- Carries a propeller motor's turning bell in two bearings. The propeller is screwed to the bell, so drive torque doesn't pass through this part.
- Datum: the motor's mounting face, z up.
- Bearings: 6 mm bore, from z = -1.5 to 3.5 and from 17 to 22. The bell is already on the shaft when it is pushed in from above.
- Under the lower bearing: a 0.3 mm shim and a 0.7 mm retaining clip to DIN 6799, size 5.
- Bell hub: 6 mm bore from z = 22 to 32, with an M3 grub screw at z = 29.5.
- Propeller and clamp plate: 4 mm centre hole, 9 mm deep together, on top of the hub.
- Electronics begin at z = -7.
- 27 N of upward pull, 5,700 rpm, outdoor air.
- 360 a year.

The shaft must run true in two bearings and hold the rotor down, in damp air. I make it from 420 stainless steel, turned, hardened to 50 HRC and then ground, so that neither the bearings' rings nor the clip mark it.

It goes in from above, so nothing below z = 22 may exceed 6 mm. Only the part inside the bell's hub is larger, 6.03 mm, and is pressed in over 10 mm. A flat, 0.5 mm deep, gives the grub screw a seat as a second hold.

Thrust pulls upward. The clip's groove, 5 mm across at its floor, sits just under bearing and shim, and 27 N over its 19.6 mm² core is 1.4 MPa. The shaft ends at z = -4, which leaves 1.45 mm of steel below the groove and 3 mm to the electronics.

On top, a 3.96 mm pilot, 6 mm long, centres the propeller and stays below the clamp plate's upper face.

CAD program (CadQuery, mm):

```python
"""Motor shaft."""

import cadquery as cq

EDGE, LEAD = 0.3, 0.5  # broken edge, lead-in
BOND = 0.04  # play of the propeller on its pilot
SHAFT_D = 6
SHIM_T = 0.3
CLIP_GROOVE = 5
CLIP_T = 0.7
BASE_PILOT_H = 1.5
BASE_H = 22
MOTOR_H = 32
GRUB_Z, FLAT_W, FLAT_DEPTH = 29.5, 3.4, 0.5
SHAFT_END, PILOT_D, PILOT_L, SHAFT_SEAT_D = -4, 4, 6, SHAFT_D + 0.03  # the seat is pressed into the bell
CLIP_Z = -BASE_PILOT_H - SHIM_T - CLIP_T

r, seat, pilot, groove = SHAFT_D / 2, SHAFT_SEAT_D / 2, (PILOT_D - BOND) / 2, (CLIP_Z - 0.05, CLIP_Z + CLIP_T)
shaft = (
    cq.Workplane("XZ")
    .polyline([
        (0, SHAFT_END),
        (r - EDGE, SHAFT_END),
        (r, SHAFT_END + EDGE),
        (r, groove[0]),
        (CLIP_GROOVE / 2, groove[0]),
        (CLIP_GROOVE / 2, groove[1]),
        (r, groove[1]),
        (r, BASE_H),
        (seat, BASE_H),
        (seat, MOTOR_H - EDGE),
        (seat - EDGE, MOTOR_H),
        (pilot, MOTOR_H),
        (pilot, MOTOR_H + PILOT_L - LEAD),
        (pilot - LEAD, MOTOR_H + PILOT_L),
        (0, MOTOR_H + PILOT_L),
    ])
    .close()
    .revolve(360, (0, 0), (0, 1))
)
flat = cq.Workplane("XY", origin=(0, r, GRUB_Z)).box(SHAFT_D, 2 * FLAT_DEPTH, FLAT_W)

result = shaft.cut(flat)
```
